- Guards the blades under a robotic mower and moves up and down with them. Standing grass must reach the blades from the front; clippings must get out, fingers must not get in.
- Datum: the blade axis, at the lower end of the carrier's six screw bosses (radius 27, every 60° from the tail, 2.8 pilot holes); z up.
- Carrier's face at z 1. A bellows' flange, 1 thick, is clamped between it and this part, with a sealing bead at radius 34.5. The bellows' folds reach radius 53 above.
- Turning below: hub 36 across, fitted first, top z −7; disc ribs, radius 21 to 92, top z −10; blade bosses at radius 84, top z −7.5; blades at z −17, tips at radius 110; their screws end at z −19.8.
- Housing wall 126 behind the axis. Above the roof, the housing leaves 17 at the highest cut.
- The mower's nose reaches 269 ahead of the axis, its sides 201 to left and right; there the lower edge is at most 46 above the lawn.
- May carry the grounded mower, 75 N. Stones, wet grass.
- 20,000 a year.

Stones and roots hit this part, so it is moulded in PP, which gives rather than cracks. The wall is 2.2 mm.

It is a shallow bell of radius 120, which leaves about 7 mm round the blade tips and 6 to the housing wall. The hem lies at z −23, 6 under the blades and 3 under their screws, so at the sides and behind the guard touches the ground first.

In front the skirt is cut away over about 140°, and the roof ends near radius 90, so the blades reach 20 mm beyond it into standing grass. Behind, eleven slots, 9 wide at the hem, make a comb that lets clippings out. Finger safety is to be tested. In front this part keeps no finger off the blades; there only the mower's body does, up to 46 above the lawn: its nose 159 mm ahead of their tips, its sides only 100 mm from them at the ends of the gap, so the test needs the whole mower.

The bellows seals only if the roof stays flat. Two ring ribs, one right under the bead, and a rib on each side of every screw stiffen it. They end just over 3 mm above the disc's ribs. A 42 mm hole passes over the hub.

A plain roof is too soft to carry the mower. With 75 N on the rear hem, a flat PP plate 2.2 thick round the carrier (E 1300 MPa) lets the hem rise over 30 mm; the bell's slope and low ribs stiffen it a few times over, not the tenfold needed to stay within the 3 mm under the blades' screws. Deeper ribs alone won't do: under the bellows, where the roof bends most, there is room only for ribs 4.5 deep below it, and twelve of them make it five times as stiff. So twelve ribs on top, outside the bellows, reach 12 mm above the roof, with a ring rib along their inner and outer ends and a PP ring 2 thick welded over them. In front, where the roof ends near radius 90, a wall along its edge closes the box. This closed box takes 14 of the 17 mm above the roof. The twelve ribs underneath run on to radius 75, 4 mm short of the blade bosses. The roof then bends mainly between the carrier, radius 37, and the box, radius 56: even as a flat plate it tilts there by only 0.012 rad, 1.4 mm at the hem, and the box should add less than 1 mm. A sample must still give less than 3 mm under 75 N at the hem. Six 4 mm holes drain the well between bellows and box. The ring on top is moulded apart; the model shows it welded on.

The model, in CadQuery:

```python
"""Shield. The blade axis is x = y = 0, and the tail points to +x. z = 0 is the lawn at a cut of 40: the brief's datum lies at z = 57."""

import math
import cadquery as cq

CLEAR = 4.0
CUT_Z = 40
HUB_R = 18
SHIELD_R, SHIELD_Z, SHIELD_HEM, SHIELD_T, SHIELD_SCREW_R, SHIELD_SCREWS = 120, CUT_Z + 17, CUT_Z - 6, 2.2, 27, 6  # the hem lies 3 under the blades' screws
INTAKE_X, INTAKE_R, COMB_SLOTS, COMB_PITCH, COMB_W = -50, 90, 11, 9, 9  # the shield is open in front, and its skirt is a comb behind
BOX_R, BOX_H, BOX_TOP, BOX_WALL = (56, SHIELD_R - 10), 14, 2, 1.8  # the closed box on the roof, outside the bellows: its edges, height, welded ring and walls
RIB_END, DRAIN_R = 75, 50  # the ribs underneath end short of the blades' bosses; holes drain the well between bellows and box
CUP_R = 37
CUP_Z = CUT_Z + 18
BEAD_R = CUP_R - 2.5  # the bellows' lower bead


def tan(degrees):
    return math.tan(math.radians(degrees))


def turned(profile):
    """A section (r, z) turned about the blade axis."""
    return cq.Workplane("XZ").polyline(profile).close().revolve(360, (0, 0, 0), (0, 1, 0))


def rib(x0, x1, z0, z1, draft):
    """A rib along x, 1.6 thick at z0; it narrows by its draft toward z1."""
    inset = abs(z1 - z0) * tan(draft)
    return (
        cq.Workplane("XY", origin=((x0 + x1) / 2, 0, z0))
        .rect(x1 - x0, 1.6)
        .workplane(offset=z1 - z0)
        .rect(x1 - x0 - 2 * inset, 1.6 - 2 * inset)
        .loft(ruled=True)
    )


def spaced(shape, count, pitch, first):
    """Copies at even angles about the blade axis."""
    copies = [shape.val().rotate((0, 0, 0), (0, 0, 1), first + pitch * k) for k in range(count)]
    return cq.Workplane(obj=cq.Compound.makeCompound(copies))


def shield_form(depth):
    d, hem = depth, SHIELD_HEM
    form = turned([(0, hem - d), (SHIELD_R - d, hem - d), (SHIELD_R - 1 - d, SHIELD_Z - 4 - d), (60, SHIELD_Z - d), (0, SHIELD_Z - d)])
    return form.edges(cq.selectors.RadiusNthSelector(1)).fillet(7 - d)


def shield_intake(wall=0.0):
    """The intake, where standing grass meets the blades.
    It grows by the wall that closes the box along it."""
    low, high = SHIELD_HEM - 14, SHIELD_Z + 40
    x, r = INTAKE_X + wall, INTAKE_R - wall - 1.75
    front = (
        cq.Workplane("XZ")
        .polyline([(-220, low), (x + 22, low), (x, SHIELD_Z - 7), (x - 3, high), (-220, high)])
        .close()
        .extrude(220, both=True)
    )
    return front.cut(turned([(0, low), (r, low), (r + (high - low) * tan(3), high), (0, high)]))


def shield_comb():
    """The comb's slots, which let clippings out and are meant to keep fingers out."""
    low, half = SHIELD_HEM - 14, COMB_W / 2
    slot = (
        cq.Workplane("YZ", origin=(SHIELD_R - 8, 0, 0))
        .polyline([(-half - 1, low), (half + 1, low), (half - 0.8, CUT_Z + 5), (0.8 - half, CUT_Z + 5)])
        .close()
        .extrude(220 - (SHIELD_R - 8))
        .edges("|X and >Z")
        .fillet(2)
    )
    return spaced(slot, COMB_SLOTS, COMB_PITCH, -COMB_PITCH * (COMB_SLOTS - 1) / 2)


def holes(r, count):
    """Clearance holes through the roof, on a circle about the blade axis."""
    return cq.Workplane("XY", origin=(0, 0, CUT_Z)).polarArray(r, 0, 360, count).circle(CLEAR / 2).extrude(CUP_Z - CUT_Z)


hole, roof, low = HUB_R + 3, SHIELD_Z - 1, SHIELD_Z - SHIELD_T - 4.5

# the box that stiffens the roof, with twelve ribs in it; its top is a ring that is moulded apart, and is drawn welded on
(a, b), w, foot, top = BOX_R, BOX_WALL, SHIELD_Z - 5, SHIELD_Z + BOX_H
cavity = (
    turned([(a + w, foot), (b - w, foot), (b - w + 0.2, top - BOX_TOP), (a + w - 0.2, top - BOX_TOP)])
    .cut(shield_form(0))
    .cut(shield_intake(w))
)
shield = (
    shield_form(0)
    .union(turned([(a, foot), (b, foot), (b - 0.2, top), (a + 0.2, top)]))
    .cut(cavity)
    .union(spaced(rib(a + 1, b - 1, foot, top - BOX_TOP / 2, 0.5), 12, 30, 15))
    .cut(shield_form(SHIELD_T))
)

# two rings and a rib on each side of every screw keep the roof flat against the bellows' bead; the ribs run on under the box
for r in (hole + 0.8, BEAD_R):
    shield = shield.union(turned([(r - 0.8, roof), (r + 0.8, roof), (r + 0.7, low), (r - 0.7, low)]))
shield = shield.union(spaced(rib(hole + 0.8, RIB_END, roof - 0.6, low, 1), 2 * SHIELD_SCREWS, 180 / SHIELD_SCREWS, 90 / SHIELD_SCREWS))

shield = (
    shield.cut(turned([(0, low), (hole + 0.1, low), (hole, roof), (hole, CUP_Z), (0, CUP_Z)]))
    .cut(holes(SHIELD_SCREW_R, SHIELD_SCREWS))
    .cut(holes(DRAIN_R, 6))
    .cut(shield_intake())
    .cut(shield_comb())
)

result = shield
```
